At light load a chiller feeds hot R404A gas, at up to 31 bar, from a tee under its deck to a pulsed valve above the deck, and this part carries it. Starting at the tee's mouth, which faces left, the valve's mouth is 168 mm to the left, 247 mm back and 75 mm up, facing down over a 22 mm hole in the deck; both take 7.94 mm tube with an 8 mm brazed lap. The deck's underside is 35.6 mm above the tee's axis, the top of the compressor is level with that axis from 138 mm back, and an insulated hose of 34 mm diameter rises 112 mm to the left and 35 mm back. Yearly need: 1,500.

The line has to cross the cabinet in the gap between compressor and deck. It is soft copper tube, 7.94 × 0.7 mm, bent on a CNC bender and brazed at both ends.

- After a short straight out of the tee it runs diagonally, 286 mm between corners. Square to the cabinet the same stretch would be 391 mm.
- The diagonal passes 37 mm clear of the insulated hose and stays above the compressor's top.
- It climbs 17 mm on the way and then turns up to the valve. With no low point, oil and condensed refrigerant run back to the tee while the valve is shut.
- The upright end is centred in the 22 mm hole, with 7 mm all round, so it cannot rub on the sheet.
- Both bends have a 16 mm radius. Their outer wall thins to about 0.56 mm and sees 3.1 × 7.94 / (2 × 0.56) = 22 MPa, low enough for soft copper.

The model, in CadQuery:

```python
"""Bypass line.

The origin is on the bench under the middle of the cabinet's front, with X to the right, Y back and Z up.
The tee's mouth is at (85.97, 255, 239.23), and the line starts 8 mm inside it.
"""

import cadquery as cq

X = cq.Vector(1, 0, 0)
Z = cq.Vector(0, 0, 1)
BULKHEAD_Y = 32
LINE = 7.94
TUBE_WALL = 0.7
LAP = 8
TUBE_PITCH = 32
POST, CLIP_T, CLIP_ARM = BULKHEAD_Y, 0.8, 9  # a long standoff, a P-clip's band, and how far its screw stands from what it holds
FEED_TEE = cq.Vector(-30, 502, 350)
TEE_ARM = 14
VALVE_IN = 36
VALVE_OUT = 52
BYPASS = FEED_TEE - X * VALVE_OUT
DECK_Z = 276

LINE_POST = cq.Vector(87, 300, DECK_Z)
BEND_R = TUBE_PITCH / 2
HOT_X, HOT_Z, UNDER_DECK = LINE_POST.x + CLIP_ARM + LINE / 2, DECK_Z - POST - CLIP_T - LINE / 2, DECK_Z - 20
HOT_TEE, INTO_TEE = cq.Vector(HOT_X, 255, HOT_Z), TEE_ARM - LAP
BYPASS_LINE = [
    HOT_TEE - X * INTO_TEE,
    HOT_TEE - X * 38,
    cq.Vector(BYPASS.x, BYPASS.y, UNDER_DECK),
    BYPASS - Z * (VALVE_IN - LAP),
]


def route(points, r):
    """A centre line with rounded corners."""
    return cq.Wire.makePolygon(points).fillet(r)


result = (
    cq.Workplane("ZY", origin=BYPASS_LINE[0].toTuple())
    .circle(LINE / 2)
    .circle(LINE / 2 - TUBE_WALL)
    .sweep(route(BYPASS_LINE, BEND_R))
)
```
